To keep chips and wires over 1 mm out of a four-jaw gripper's mechanism, a plate closes the middle of the body's lower face; 400 are needed a year. Counting from that face and the gripper's axis, the body has M2.5 threads 21 mm out at 0 and 180°, and the jaws slide at 45, 135, 225 and 315°. Their raised finger seats come in to 24 mm when closed, their open slots reach out to 24.2 mm when open, and the fingers sweep past 1.9 mm below the face. The plate carries no working load.

The plate has to cover the jaws' slots when they are open, yet stay clear of the seats when they close. Four flats, 47 mm apart and square to the jaws, put its edge 23.5 mm out. That is 0.5 mm short of the closed seats and leaves at most 0.7 mm of slot showing, less than the 1 mm limit. Between the jaws the outline stays a 51 mm circle.

Sheet of 1.5 mm passes the fingers with 0.4 mm to spare. The screw heads must not stand proud in that gap, so the holes are countersunk 1.1 mm deep.

With no load to carry, 5052 sheet is enough. Laser cutting needs no tool of its own, which suits 400 a year, and clear anodising protects the surface.

The model, in build123d:

```python
"""Centre plate. Its face toward the fingers is z = 0; four flats clear the jaws' raised seats."""

from build123d import *

JAW_ANGLES = (45, 135, 225, 315)
PLATE_D, PLATE_T = 51, 1.5
PLATE_FLATS = 47
PLATE_SCREW = 2.5
PLATE_SCREW_R = 21
PLATE_HOLE = 3.4
SUNK_HEAD = 2.24  # ISO 10642 head, in diameters


def downward(places, z):
    """Seats on a face that looks toward the fingers."""
    return [Pos(x, y, z) * Rot(180, 0, 0) for x, y in places]


PLATE_SCREWS = [(PLATE_SCREW_R, 0), (-PLATE_SCREW_R, 0)]

with BuildPart() as plate:
    with BuildSketch():
        Circle(PLATE_D / 2)
        Rectangle(PLATE_FLATS, PLATE_FLATS, rotation=JAW_ANGLES[0], mode=Mode.INTERSECT)
    extrude(amount=PLATE_T)
    with Locations(*downward(PLATE_SCREWS, 0)):
        CounterSinkHole(PLATE_HOLE / 2, SUNK_HEAD * PLATE_SCREW / 2, counter_sink_angle=90)

result = plate.part
```
